Inside a steam chamber, loaded baskets must stand above the heater, and the user needs to see how much water to pour in. This loose part does both jobs.

Datum: chamber axis, z = 0 on the floor.
- Chamber: 150 mm inner radius. Near the wall the floor curves up with a 30 mm radius, centred at radius 120, z = 37.9.
- Heater with its sensor bulb: within 95 mm of the axis in x and y, up to z = 39.3. Don't touch it.
- Fill level: z = 56, about 3.5 L.
- Two stacked baskets with flat floors of 143 mm radius stand on the part. Allow 190 N for them when full.
- Steam must rise freely through it.
- It lifts straight out with one finger, without tools, and finds its own place when put back.
- Boiling water and steam to 135 °C, every day.

Make 1,500 a year.

It lives in boiling water, so it is 304 stainless. A flat plate with holes and four legs is one laser-cut and bent piece of 2 mm sheet.

The plate's radius is 146, which leaves 4 mm to the wall and still reaches 3 mm past the basket's floor. Its underside lies at z = 56. Water that just shows in the 40 mm eye in the middle is therefore the right charge, and the same eye is the finger hole. The plate clears the sensor bulb by more than 16 mm.

Four legs, 20 mm wide, turn down at radius 138 and stand on the curved part of the floor. The slope there is about 38 degrees, so the legs centre the cover by themselves. It also pushes them inward: with 47 N on each, friction ignored, about 37 N at 44 mm, or 120 MPa at the bend.

Steam passes through 10 mm holes on a 22 mm grid, which leaves 12 mm of metal between them.

CAD program (CadQuery, mm):

```python
"""Heater cover. Perforated shelf on four legs, which stand on the head's knuckle. It is lifted by its eye, and water is filled until it shows there.
Drawn with z = 0 on the plate's top, 58 mm above the chamber's floor; FLOOR_Z and SHELF_Z are heights of floor and plate top in the whole autoclave."""

import math
import cadquery as cq

BORE_R = 150
FLOOR_Z = 234
FLAT_R, DISH_R, HEAD_KNUCKLE = 55, 300, 30
SHELF_R, SHELF_Z, SHELF_T, SHELF_LEG_R, SHELF_LEG_W, SHELF_EYE = 146, 292, 2, 138, 20, 40

HEAD_KNUCKLE_Z = DISH_R - math.sqrt((DISH_R - HEAD_KNUCKLE) ** 2 - (BORE_R - HEAD_KNUCKLE - FLAT_R) ** 2)

corner = math.hypot(SHELF_LEG_R, SHELF_LEG_W / 2) - BORE_R + HEAD_KNUCKLE
foot = FLOOR_Z + HEAD_KNUCKLE_Z - math.sqrt(HEAD_KNUCKLE ** 2 - corner ** 2) - SHELF_Z
leg = (
    cq.Workplane("XZ")
    .moveTo(SHELF_LEG_R, foot)
    .lineTo(SHELF_LEG_R, -2 * SHELF_T)
    .tangentArcPoint((SHELF_LEG_R - 2 * SHELF_T, 0), relative=False)
    .lineTo(SHELF_LEG_R - 10, 0)
    .lineTo(SHELF_LEG_R - 10, -SHELF_T)
    .lineTo(SHELF_LEG_R - 2 * SHELF_T, -SHELF_T)
    .tangentArcPoint((SHELF_LEG_R - SHELF_T, -2 * SHELF_T), relative=False)
    .lineTo(SHELF_LEG_R - SHELF_T, foot)
    .close()
    .extrude(SHELF_LEG_W / 2, both=True)
)

grid = [(22 * i, 22 * j) for i in range(-5, 6) for j in range(-5, 6)]
cover = (
    cq.Workplane("XY")
    .circle(SHELF_R)
    .circle(SHELF_EYE / 2)
    .extrude(-SHELF_T)
    .polarArray(SHELF_LEG_R + 6, 0, 360, 4)
    .rect(20, SHELF_LEG_W + 4)
    .cutBlind(-SHELF_T)
    .pushPoints([p for p in grid if SHELF_EYE * 0.75 < math.hypot(*p) < 120])
    .circle(5)
    .cutBlind(-SHELF_T)
)
for angle in (0, 90, 180, 270):
    cover = cover.union(leg.rotate((0, 0, 0), (0, 0, 1), angle))

result = cover
```
